A 4.5 kg drone stands on three legs, and the front one needs something to stand on.

- The leg is a tube, 8 mm outside, leaning 30° outward from the vertical. The centre of its cut end is 10.5 mm above the floor.
- A hard landing may put the full weight, 44 N, on this foot alone.
- It lands on grass, gravel and studio floors and should not sink in. The further out it reaches, the steadier the aircraft stands.
- A worn one must be replaceable in the workshop.
- 150 a year.

The body widens all the way from neck to sole, so a two-part mould that opens along the leg would free both the flare and the sloping bore. But 150 pieces a year don't repay even so plain a mould. Printed in nylon powder, the shape costs nothing extra.

The foot stands 19 mm high at the centre of its neck. It grows from an 11.5 mm round neck, square to the leg, into a flat oval sole of 23 x 28 mm. Under 44 N the sole presses on the ground with 44 / 506 = 0.09 MPa, little enough for firm turf. The sole's centre lies 10 mm outboard of the neck, which widens the stance.

The tube enters about 10 mm along its own axis. The bore is 8.3 mm, which leaves room for epoxy and a 1.6 mm wall at the neck. Heat softens the epoxy, so a worn foot can be pulled off. Below the tube's end, at least 8 mm of nylon takes the blows and the wear. Bare nylon can slide on a smooth floor.

The part in CadQuery (millimetres):

```python
"""Front foot. The origin is the centre of the neck, on the leg's axis and 19 mm above the floor; x points outboard and z up."""

from math import cos, radians, sin
import cadquery as cq

PLATE_T = 3
BOTTOM_Z = 82
ARM_T = 10
PRINT_PLAY = 0.3  # across the bores of sintered pieces
LEG_D = 8
FRONT_LEG_ROOT, FRONT_LEAN, FRONT_LEG_L = (-89, 0, BOTTOM_Z - ARM_T - PLATE_T), 30, 62
SOCKET_FLOOR = 5.5
SHOE_H, SHOE_NECK, SOLE, SOLE_OUT = 19, 11.5, (11.5, 14), 10  # the sole's half axes, and how far it lies outboard of the neck


def across_leg(lean):
    """The plane through the origin square to a leg that leans out toward +x, its normal up the leg."""
    a = radians(lean)
    return cq.Plane(origin=(0, 0, 0), xDir=(cos(a), 0, sin(a)), normal=(-sin(a), 0, cos(a)))


root = FRONT_LEG_ROOT
lean = FRONT_LEAN
length = FRONT_LEG_L

depth = SOCKET_FLOOR + length - (root[2] - SHOE_H) / cos(radians(lean))
socket = cq.Workplane(across_leg(lean)).circle((LEG_D + PRINT_PLAY) / 2).extrude(depth, both=True)
shoe = (
    cq.Workplane(across_leg(lean))
    .circle(SHOE_NECK / 2)
    .copyWorkplane(cq.Workplane("XY", origin=(SOLE_OUT, 0, -SHOE_H)))
    .ellipse(*SOLE)
    .loft()
    .cut(socket)
)

result = shoe
```
